A coil spring under the air piston straightens a prosthetic knee, and this part carries it and closes the cylinder's foot. From the top face of the clamp sleeve that it mounts in, downwards: a 25 mm seal bore 2.4 mm deep, then an M24 × 1 thread to 8 mm. Below that it hangs inside the shin tube, whose bore may be as small as 25 mm. Above the face is the 35 mm cylinder, and the piston comes down to 6.5 mm from it. The spring is 16 mm across and rests on a sliding seat of 16.8 mm, which an M8 screw from below sets anywhere from 46 to 58 mm under the face. An O-ring on the seat seals in this part's bore and keeps the air from the screw's thread. The spring pushes with up to about 120 N. Air must not leak out round the outside.

The tube's bore sets the outside and the spring's seat the inside: 22 mm and 17 mm, with a 2.5 mm wall between them and 1.5 mm of air to the smallest tube. Turned from both ends in aluminium 6061, the housing is light and simple.

It is 68 mm long. The bore ends 58 mm below the sleeve's face, so the seat can drop to its lowest setting, and the 8 mm floor below gives the M8 screw over six turns of thread. At the top a 30 mm flange, 2 mm thick, lands on the sleeve and stays 4.5 mm under the piston. Two flats on it, 27 mm apart, take a spanner. Under the flange a 22.5 mm neck leaves 1.25 mm for an O-ring of 1.5 mm cord, squeezed by 17 %. The M24 × 1 thread below it engages over 5.6 mm.

The model, in CadQuery:

```python
"""Spring housing, upright: its foot is at z = 0 and the sleeve's top face at z = 66.

SLEEVE_TOP_Z, HOUSING_Z and HOUSING_THREAD_Z are heights in the whole knee, where the foot stands at 12.
"""

import cadquery as cq

SLEEVE_TOP_Z = 78
HOUSING_Z, HOUSING_D = 12, 22
HOUSING_BORE_D, HOUSING_FLOOR, HOUSING_THREAD_D, HOUSING_THREAD_Z = 17, 8, 24, 69  # M24 x 1
HOUSING_FLANGE_D, HOUSING_FLANGE_T, HOUSING_FLATS = 30, 2, 27
PORT_SEAL_D = 22.5
PORT_SEAL_W = 2.4

start, flange = HOUSING_THREAD_Z - HOUSING_Z, SLEEVE_TOP_Z - HOUSING_Z
top, neck = flange + HOUSING_FLANGE_T, flange - PORT_SEAL_W

housing = (
    cq.Workplane("XZ")
    .polyline([
        (8 / 2, 0),
        (HOUSING_D / 2 - 0.6, 0),
        (HOUSING_D / 2, 0.6),
        (HOUSING_D / 2, start),
        (HOUSING_THREAD_D / 2, start + 1),
        (HOUSING_THREAD_D / 2, neck),
        (PORT_SEAL_D / 2, neck),
        (PORT_SEAL_D / 2, flange),
        (HOUSING_FLANGE_D / 2, flange),
        (HOUSING_FLANGE_D / 2, top - 0.3),
        (HOUSING_FLANGE_D / 2 - 0.3, top),
        (HOUSING_BORE_D / 2 + 0.8, top),
        (HOUSING_BORE_D / 2, top - 0.8),
        (HOUSING_BORE_D / 2, HOUSING_FLOOR),
        (8 / 2, HOUSING_FLOOR),
    ])
    .close()
    .revolve(360, (0, 0, 0), (0, 1, 0))
    .intersect(cq.Workplane("XY").box(HOUSING_FLANGE_D + 1, HOUSING_FLATS, 3 * top))
)

result = housing
```
